We want a bare terminal for a spring clip on the outside of a brass arm, to carry the return current of a hand tool: 1.2 A at 6.5 V or less. The arm is 4.5 mm thick and can be drilled or reamed at this spot. Nothing may stand out on its inner face.

The clip needs about 7 mm of slim stud to bite on, and the end may stand up to 10 mm outside the arm. A live terminal stands 13 mm away, centre to centre, with a washer 9.2 mm across. Somebody will tread on the cord, so allow 20 N sideways at the very end. The tool vibrates at 100 Hz, and the joint to the arm must neither loosen nor lose contact. 300 a year.

One solid piece leaves no joint to shake loose except the one in the arm, and that I make a press fit. The spigot is 3.525 mm in a reamed 3.5 mm hole, and 4 mm long, so it ends 0.5 mm below the inner face. The tight fit is also the electrical contact.

A collar 7.5 mm across and 2 mm thick seats on the arm and takes the tilt. It stays 4.6 mm clear of the live washer. Beyond it is 7.5 mm of M2.5 stud, 9.5 mm from the arm to its end.

The thread starts 1 mm above the collar. There 20 N x 6.5 mm = 130 Nmm on the root's 0.73 mm³ is 179 MPa, so it is steel rather than brass. It is turned from free-cutting bar, with chamfers as lead-in, and brass plated.

CAD program (FreeCAD, mm):

```python
"""Frame stud."""

import FreeCAD as App
import Part
from FreeCAD import Vector

STUD_M = 2.5
EDGE = 0.3
STUD_COLLAR_D = 7.5
STUD_COLLAR_L = 2
STUD_L = 9.5
STUD_HOLE, STUD_PRESS, STUD_SPIGOT = 3.5, 0.025, 4  # the frame stud's spigot is pressed into a reamed hole in the arm

stud_r = STUD_M / 2
collar_r = STUD_COLLAR_D / 2
spigot_r = (STUD_HOLE + STUD_PRESS) / 2

# half section, from the top of the stud down to the end of the spigot
profile = [
    (0, STUD_L),
    (stud_r - EDGE, STUD_L),
    (stud_r, STUD_L - EDGE),
    (stud_r, STUD_COLLAR_L),
    (collar_r - EDGE, STUD_COLLAR_L),
    (collar_r, STUD_COLLAR_L - EDGE),
    (collar_r, 0),
    (spigot_r, 0),
    (spigot_r, -STUD_SPIGOT + EDGE),
    (spigot_r - EDGE, -STUD_SPIGOT),
    (0, -STUD_SPIGOT),
]
points = [Vector(r, 0, z) for r, z in profile]
section = Part.Face(Part.makePolygon(points + points[:1]))

result = section.revolve(Vector(0, 0, 0), Vector(0, 0, 1), 360)
Part.show(result)
```
